We need the receptacle that holds a frame pole's end in the corner and door hubs of a knock-down outdoor shelter. Twenty go into each shelter, so 30,000 a year.

- **Pole:** 19 mm square outside, corners rounded to 2.4 mm, plus 0.07 mm of coating. It slides in by hand and comes out again for storage.
- **Floor:** the flat side, 22 mm wide, of the hub's main steel tube. Your part is fixed to it for good. The pole's end stops on it or 1 mm short.
- **Lock:** the pole carries a sprung 6 mm button, centred 40 mm from the floor when the pole is home. It stands 3.2 mm above the pole's face and must catch and be pressed in by thumb.
- **Load:** 52 N·m of bending from the pole in a gale.
- **Environment:** rain and frost for a season.

The pole must slide in by hand yet pass on 52 N·m, so a plain length of square tube does the work. I use 22 × 1.2 mm in S355. It matches the hub tube's 22 mm side, and its 19.6 mm bore leaves 0.6 mm round the pole, or 0.32 mm once both are coated.

It is 65 mm deep. The pole then bears at mouth and floor with about 52 / 0.065 = 800 N. At the welded root, with a section modulus of about 620 mm³, the stress is 84 MPa.

One 6.8 mm hole takes the button, which stands about 1.7 mm proud for the thumb. The hole is centred 40.25 mm from the floor, not 40, so most of its play lies toward the mouth and a pole that is right home still snaps in.

The tube is sawn, drilled in a jig, welded into its hub and then powder coated.

Six of the twenty stand mouth up on the base hubs. Without a drain, rain could stand 37 mm deep there, up to the button hole, and frost could then split the tube or lock the pole in. So a 5 mm drain hole lies in the same wall as the button hole, centred 8 mm from the floor to clear the weld. Up to 5.5 mm of water can still stand below it. That has room to swell upward, but its ice can grip the pole's end until it thaws. At the drain hole 46 N·m of the bending is left, and the stress in the section is about 87 MPa, which S355 bears easily.

The part in CadQuery (millimetres):

```python
"""Socket."""

import cadquery as cq

HUB = 22
HUB_TUBE = (HUB, 1.2)
SOCKET_HOLE = 6.8
SOCKET = 65
BUTTON = 40  # from the floor of a socket to its snap button
CATCH = BUTTON + 0.25  # and to its hole, whose play lies toward the mouth, so that a pole that is right home still snaps in
DRAIN_HOLE = 5
DRAIN = 8  # from the floor to the drain hole, which clears the weld

size, wall = HUB_TUBE

bore = (
    cq.Workplane("YZ")
    .rect(size - 2 * wall, size - 2 * wall)
    .extrude(SOCKET)
    .edges("|X")
    .fillet(wall)
)

# Both in the top wall
hole = cq.Workplane("XY").center(CATCH, 0).circle(SOCKET_HOLE / 2).extrude(size)
drain = cq.Workplane("XY").center(DRAIN, 0).circle(DRAIN_HOLE / 2).extrude(size)

result = (
    cq.Workplane("YZ")
    .rect(size, size)
    .extrude(SOCKET)
    .edges("|X")
    .fillet(2 * wall)
    .cut(bore)
    .cut(hole)
    .cut(drain)
)
```
